- First half of a robot's tool head. It bolts to the last joint and carries a circuit board and the tool flange.
- Datum: the joint's seam, z toward the tool. Everything round it is 78 mm across.
- Joint: output face at −2, with a 54 mm spigot that reaches +0.5, eight M3 screws on a 64 mm circle engaging 6 mm, and a 3 mm dowel. The screws come from the joint's side. The joint's housing stands round its output and does not turn with it: a 72 mm bore, with its edge at −0.4. An index mark on each rim shows the middle of the travel.
- Tool flange: stands at +13.5 on a 62 mm pilot. Eight M2.5 × 30 screws on a 69 mm circle, heads seated at +38, and a 3 mm dowel.
- A light ring lies round that pilot from +15 and takes no load.
- Board: 54 mm across, underside at +14.5, held by four M2.5 × 10 screws on a 46 mm circle.
- Five wires, up to 2 mm thick, come up the middle. One is the earth, which reaches this part through one of the board's screws.
- Load: 5 kg tool load, 28 Nm peak. 2,000 a year.

Two pilots on one axis and a modest volume make this a turned part, in 6061-T6, milled for its holes and anodised. Anodising insulates, so one of the board's four threads is masked and stays bare for the earth.

Below, a 70 mm boss meets the joint's face, and the 54 mm bore takes its spigot. Above, a 62 mm pilot bore, 1.5 deep, has a ledge at z = 13.5 for the tool flange. Load so passes from metal to metal, inside the light ring.

Across the middle I leave a web from 6 to 10.5 mm. It carries the board on 4 mm spacers and stiffens the ring. Its M2.5 threads go through, and the board's screws use 10 − 1.6 − 4 = 4.4 of its 4.5 mm. A 20 mm hole passes the wires.

Two rings of threads enter from opposite ends on nearly the same circle. In line, their drilled ends would be less than 1 mm apart, so I turn them half a pitch. The M2.5 screws engage 30 − (38 − 15) = 7 mm.

The part in CadQuery (millimetres):

```python
"""Head base. Bolted to the output of J6; its web carries the tool board."""

import cadquery as cq

PITCH = {2.5: 0.45, 3: 0.5}
LEAD, EDGE = 0.5, 0.3  # lead-in chamfer, broken edge
MARK_D, MARK_DEPTH, MARK_LENGTH = 1.5, 0.6, 3  # index marks at the seams, in line at the middle of each travel

# link face and output flange
D = 78
BOSS_D, BOSS_H, PILOT_D = 70, 2, 54
BOLT_PCD, BOLTS, BOLT_D, GRIP = 64, 8, 3, 6
DOWEL_D, DOWEL_IN = 3, 4
BOLT_ANGLE = 180 / BOLTS

LIGHT_Z = 15
HEAD_DOWEL_ANGLE = 180
HEAD_PCD = 69
HEAD_SCREW = (2.5, 30)
HEAD_SCREW_SEAT = 38
HEAD_ROOM_D = 56
HEAD_PILOT_D = 62
HEAD_PILOT_Z = 13.5
WEB_Z = (6, 10.5)
WEB_HOLE = 20
TOOL_BOARD_PCD = 46
TOOL_BOARD_SCREW = (2.5, 10)
TOOL_BOARD_ANGLE = 30


def circle_of(pcd, count, start=0, z=0):
    """Places on a bolt circle."""
    return cq.Workplane("XY", origin=(0, 0, z)).polarArray(pcd / 2, start, 360, count)


def thread_depths(d, grip):
    """How deep a blind hole is tapped and drilled for a screw that goes in by grip."""
    tapped = round(grip + 1.5 * PITCH[d] + 0.1, 1)
    return tapped, round(tapped + 1.5 * PITCH[d] + 0.1, 1)


def bore(places, d, depth):
    """Cylinders to be cut; a positive depth goes up, a negative one down."""
    return places.circle(d / 2).extrude(depth)


head_grip = HEAD_SCREW[1] - (HEAD_SCREW_SEAT - LIGHT_Z)
low, high = WEB_Z

base = (
    cq.Workplane("XZ")
    .polyline([
        (PILOT_D / 2, LEAD - BOSS_H), (PILOT_D / 2 + LEAD, -BOSS_H),
        (BOSS_D / 2 - LEAD, -BOSS_H), (BOSS_D / 2, LEAD - BOSS_H),
        (BOSS_D / 2, 0), (D / 2, 0), (D / 2, LIGHT_Z),
        (HEAD_PILOT_D / 2 + EDGE, LIGHT_Z), (HEAD_PILOT_D / 2, LIGHT_Z - EDGE),
        (HEAD_PILOT_D / 2, HEAD_PILOT_Z), (HEAD_ROOM_D / 2, HEAD_PILOT_Z), (HEAD_ROOM_D / 2, high),
        (WEB_HOLE / 2 + LEAD, high), (WEB_HOLE / 2, high - LEAD),
        (WEB_HOLE / 2, low + LEAD), (WEB_HOLE / 2 + LEAD, low),
        (PILOT_D / 2, low),
    ])
    .close()
    .revolve(360, (0, 0, 0), (0, 1, 0))
)

# link face: the output screws of J6 lie between the head's own
tapped, drilled = thread_depths(BOLT_D, GRIP)
base = (
    base
    .cut(bore(circle_of(BOLT_PCD, BOLTS, 0, -BOSS_H), BOLT_D, tapped))
    .cut(bore(circle_of(BOLT_PCD, BOLTS, 0, -BOSS_H), BOLT_D - PITCH[BOLT_D], drilled))
    .cut(bore(circle_of(BOLT_PCD, 1, -90 - BOLT_ANGLE, -BOSS_H), DOWEL_D, DOWEL_IN + 1))
)

# index mark, on the side away from the branch
mark_r = D / 2 + MARK_D / 2 - MARK_DEPTH
base = base.cut(bore(circle_of(2 * mark_r, 1, 90, -1), MARK_D, MARK_LENGTH + 1))

# head screws and dowel
tapped, drilled = thread_depths(HEAD_SCREW[0], head_grip)
base = (
    base
    .cut(bore(circle_of(HEAD_PCD, BOLTS, BOLT_ANGLE, LIGHT_Z), HEAD_SCREW[0], -tapped))
    .cut(bore(circle_of(HEAD_PCD, BOLTS, BOLT_ANGLE, LIGHT_Z), HEAD_SCREW[0] - PITCH[HEAD_SCREW[0]], -drilled))
    .cut(bore(circle_of(HEAD_PCD, 1, HEAD_DOWEL_ANGLE, LIGHT_Z), DOWEL_D, -(DOWEL_IN + 0.5)))
)

# tool board screws, through the web
base = base.cut(bore(circle_of(TOOL_BOARD_PCD, 4, TOOL_BOARD_ANGLE, high), TOOL_BOARD_SCREW[0], low - high))

result = base
```
